A removable 3.3 kg battery, 160 wide and 105 high, slides forward into the electronics box of a walking trainer and has to find its connector blind. Design what guides and carries it. It sits on a steel beam 60 mm deep from front to back. Measured from the beam's rear face and its top, the connector's back lies 141 mm forward, and the battery's middle 54.5 mm up. The connector is held by two M4 screws 44 mm apart at that height, put in from the battery's side. The box's front wall is 153.5 mm forward, and its rear lid lies on the beam's rear face. Dry indoor use, with daily battery changes; 200 a year.

The weight is only 32 N, so guidance sets the shape. One piece of 2 mm S235, laser-cut and bent, makes floor, back and two sides, and needs no tooling.

The sides stand 161 mm apart inside, half a millimetre clear of the battery on each side, which lines it up before the contacts meet. They are 30 mm high, enough to steer it. The back rises to 80 mm to carry the connector, and tapers above the sides to 90 mm at its top. Its two 5.4 mm holes take self-clinching M4 nuts, because nobody can hold a nut behind it.

The side walls start 12 mm from the back face, so that the bends don't run into each other at the corners. The floor is welded to the beam along its rear 58 mm and stops 2 mm short of the lid.

CAD program (OpenSCAD, mm):

```openscad
/*
Battery cradle.

x runs rearward from the front face of its back, which lies 143 mm forward of the beam's rear face; z = 0 is the beam's top, and y = 0 the battery's middle.
BOX_Z, BEAM_X, BEAM_Z, LID_X, CRADLE_X, CRADLE_Z and PACK_Z are places in the whole machine, and only their differences count here.
*/

$fn = 96;
eps = 0.01;

BOX_Z = 704;
BOX_SHEET = 1.5;
BEAM_BOX = [60, 40];  // width and height
BEAM_X = 185;
BEAM_Z = BOX_Z + BOX_SHEET + BEAM_BOX[1] / 2;
LID_X = BEAM_X + BEAM_BOX[0] / 2;
CRADLE_SHEET = 2;
CRADLE_X = 72;
CRADLE_SIDE = 30;
CRADLE_BACK = 80;
CRADLE_Z = BEAM_Z + BEAM_BOX[1] / 2;
PACK_W = 160;
PACK_H = 105;
DOCK_SCREW = 22;
PACK_Z = CRADLE_Z + CRADLE_SHEET + PACK_H / 2;
CLINCH = 5.4;  // shank of the self-clinching M4 nuts

bend = 2 * CRADLE_SHEET;
half = PACK_W / 2 + 0.5 + CRADLE_SHEET;
long = LID_X - 2 - CRADLE_X;
side_from = bend + 8;
back_half = 45;

// A strip rolled round the origin, counterclockwise from the angle start.
module arc_band(radius, thick, start, sweep) {
    steps = ceil($fn * sweep / 360);
    polygon(concat(
        [for (i = [0 : steps]) let (a = start + sweep * i / steps)
            (radius + thick) * [cos(a), sin(a)]],
        [for (i = [steps : -1 : 0]) let (a = start + sweep * i / steps)
            radius * [cos(a), sin(a)]]
    ));
}

// The round of a bend along y, centred on the edge where the flat's underside ends; it turns from +x toward +z.
module fold(length, thick, radius) {
    translate([0, 0, radius + thick])
        rotate([90, 0, 0])
            linear_extrude(length, center = true)
                arc_band(radius, thick, -90, 90);
}

module back_outline() {
    r = 5;
    hull() {
        translate([bend - half, bend])
            square([2 * (half - bend), 1]);
        offset(r = r) offset(delta = -r)
            polygon([
                [bend - half, bend + 1], [half - bend, bend + 1],
                [half - bend, CRADLE_SIDE], [back_half, CRADLE_BACK],
                [-back_half, CRADLE_BACK], [bend - half, CRADLE_SIDE]
            ]);
    }
}

module side_outline() {
    front_r = 3;
    rear_r = 8;
    hull() {
        translate([side_from, bend])
            square([long - side_from, 1]);
        translate([long - rear_r, CRADLE_SIDE - rear_r])
            circle(rear_r);
        translate([side_from + front_r, CRADLE_SIDE - front_r])
            circle(front_r);
    }
}

module back() {
    translate([bend, 0, 0])
        rotate([0, 0, 180])
            fold(2 * (half - bend), CRADLE_SHEET, CRADLE_SHEET);
    difference() {
        rotate([90, 0, 90])
            linear_extrude(CRADLE_SHEET)
                back_outline();
        for (way = [-1, 1])
            translate([-eps, way * DOCK_SCREW, PACK_Z - CRADLE_Z])
                rotate([0, 90, 0])
                    cylinder(h = CRADLE_SHEET + 2 * eps, d = CLINCH);
    }
}

module side() {
    translate([(side_from + long) / 2, half - bend, 0])
        rotate([0, 0, 90])
            fold(long - side_from, CRADLE_SHEET, CRADLE_SHEET);
    translate([0, half, 0])
        rotate([90, 0, 0])
            linear_extrude(CRADLE_SHEET)
                side_outline();
}

union() {
    translate([bend, bend - half, 0])
        cube([long - bend, 2 * (half - bend), CRADLE_SHEET]);
    back();
    side();
    mirror([0, 1, 0]) side();
}
```
